Two servos hang side by side under this plate in a small indoor robot, and six 5 mm posts on top of it carry the deck above. From the middle of the servos, x forward and y left, the servo cases cover x = ±20 and y = ±36, and their mounting ears reach x = ±27 at y = ±25.5 to ±28. The posts stand at x = ±24.13, y = 0 and ±20.32, each on an M3 screw from below. When someone leans on the robot, each wheel pushes its servo up with 29 N at y = ±50, and the posts press down with 19 N at each of their three y positions. A castor swings past 33 mm behind the middle, and the wheels' inner faces are at y = ±42.5. Developers want to fit small sensor boards with 2.54 mm pins. The yearly need is ten.

Phenolic laminate is cheap, stiffer than acrylic at the same thickness, and takes closely spaced drilling. The plate is drilled and routed in one set-up, 59.7 x 76.2 x 1.6 mm, which leaves 5 mm to the castor's swing.

Each servo is held by two cable ties through 3.2 mm holes at x = ±24.13, y = ±10.16 and ±30.48. That saves brackets, and the outer ties pass about 1 mm outside the ears.

The remaining area has 1.0 mm holes on a 2.54 mm grid for sensor pins. Only those beyond the servos' ends and clear of their ears are open on both sides. Holes next to a screw or tie are left out. Among the posts and ties, at most three open holes lie in line, and a three-pin header's plastic strip there would overlap a post by 0.7 mm. So the front edge stands at x = 31.75, 3.8 mm further out than the rear one, with a full row of holes at x = 29.21. A strip on that row clears the posts by 1.3 mm, and its pins clear the screws and ears, so sensor boards with three or more pins fit. The servo leads round this edge near the middle, and the wiring's designer is asked to bow them out 3.8 mm further.

Strength is the weak point. The moment at the middle is 29 x 50 - 19 x 20 = 1,070 N mm. The net section there is 36.3 x 1.6² / 6 = 15.5 mm³, which gives 69 MPa if the plate bends alone. The deck above shares the load, so a press test must settle it.

The model, in FreeCAD:

```python
"""Lower deck."""

import math

import FreeCAD as App
import Part
from FreeCAD import Vector

SIDES = (-1, 1)  # rear, front
M3_CLOSE = 3.2
PITCH, BOARD_T, GRID_HOLE = 2.54, 1.6, 1
LOWER_COLUMNS, LOWER_ROWS = 22, 30  # in pitches
FRONT_EXTRA = 1.5  # in pitches, added at the front for a row of sensor holes clear of the posts
POST_X = 9.5 * PITCH  # screws and ties, from the middle of the servos
POSTS = [(s * POST_X, row * PITCH) for s in SIDES for row in (-8, 0, 8)]
TIE_YS = [row * PITCH for row in (-12, -4, 4, 12)]
TIE_HOLES = [(s * POST_X, y) for s in SIDES for y in TIE_YS]


def grid(column, row):
    return column * PITCH, row * PITCH


def lower_deck_grid():
    """The small holes of the lower deck; those beside a screw or tie are left out."""
    columns = [k + 0.5 for k in range(1 - LOWER_COLUMNS // 2, LOWER_COLUMNS // 2 - 1)] + [LOWER_COLUMNS / 2 + FRONT_EXTRA - 1]
    places = [grid(column, row) for row in range(1 - LOWER_ROWS // 2, LOWER_ROWS // 2) for column in columns]
    return [p for p in places if all(math.dist(p, hole) > 1.2 * PITCH for hole in POSTS + TIE_HOLES)]


def hole(x, y, diameter):
    return Part.makeCylinder(diameter / 2, BOARD_T + 2, Vector(x, y, -1))


length, width = grid(LOWER_COLUMNS + FRONT_EXTRA, LOWER_ROWS)
deck = Part.makeBox(length, width, BOARD_T, Vector(-LOWER_COLUMNS / 2 * PITCH, -width / 2, 0))
holes = [hole(x, y, M3_CLOSE) for x, y in POSTS + TIE_HOLES]
holes += [hole(x, y, GRID_HOLE) for x, y in lower_deck_grid()]

result = deck.cut(Part.makeCompound(holes))
Part.show(result)
```
